Three of these slats fill a ventilation opening, 782 mm wide and 155 mm high, in the leaf of an outdoor transformer gate, at an even pitch of 51.7 mm. Cooling air has to pass between them without a fan, while rain has to run back outside; a screen with 11 mm slots, flat against the back of the 40 mm deep leaf, keeps fingers out. The slats' ends meet flat steel tube on both sides, the climate is -45 to +40 °C, and the yearly need is 360.

Rain must meet a slope that leads it out, and air must still find a gap. A strip of 1.5 mm sheet with two bends does this, and the bends also stiffen it over its 782 mm. It is folded on a brake, welded in at both ends and painted with the leaf.

- From a vertical front lip, 11 mm high, the slat rises inward to a ridge about 37 mm above the lip's lower edge, then falls again toward the back.
- At a pitch of 51.7 mm this leaves about 15 mm in height between a ridge and the next lip for air.
- Rain that falls more steeply than about 32° to the horizontal strikes the slat before it clears the ridge. What lands on the front slope runs forward to the lip. Flatter spray can pass and has to be tested.
- The section is about 35 mm deep, so it stays inside the 40 mm leaf and clear of the screen.

The model, in CadQuery:

```python
"""Short louvre slat."""

import cadquery as cq

Z = cq.Vector(0, 0, 1)
LEAF_PLAY = 5
GATE_CLEAR = 2200
MEETING_GAP = 6
HINGE_STILE_W = 70
MEETING_STILE_W = 90
LOCK_BLOCK_W = 150
GATE_FIELD_X = (MEETING_GAP / 2 + MEETING_STILE_W, GATE_CLEAR / 2 - LEAF_PLAY - HINGE_STILE_W)
GATE_FIELD_W = GATE_FIELD_X[1] - GATE_FIELD_X[0]
BLADE_T = 1.5
BLADE_LINE = [(0, 0), (0, 11), (24, 37), (34, 27)]


def strip_sides(points, t):
    """The two sides, left and right, of bent sheet or bar round its middle line, with sharp corners."""
    points = [cq.Vector(*p) for p in points]
    normals = [Z.cross(b - a).normalized() for a, b in zip(points, points[1:])]
    mitres = [normals[0], *((a + b) * (1 / (1 + a.dot(b))) for a, b in zip(normals, normals[1:])), normals[-1]]
    return [[(p + m * (side * t / 2)).toTuple()[:2] for p, m in zip(points, mitres)] for side in (1, -1)]


length = GATE_FIELD_W - LOCK_BLOCK_W

# both bends turn right, so the left side is the outside of each
outer, inner = strip_sides(BLADE_LINE, BLADE_T)

piece = (
    cq.Workplane("YZ", origin=(-length / 2, 0, 0))
    .polyline(outer + inner[::-1])
    .close()
    .extrude(length)
)

for side, radius in ((outer, 2 * BLADE_T), (inner, BLADE_T)):
    for y, z in side[1:-1]:
        piece = piece.edges(cq.selectors.NearestToPointSelector((0, y, z))).fillet(radius)

result = piece
```
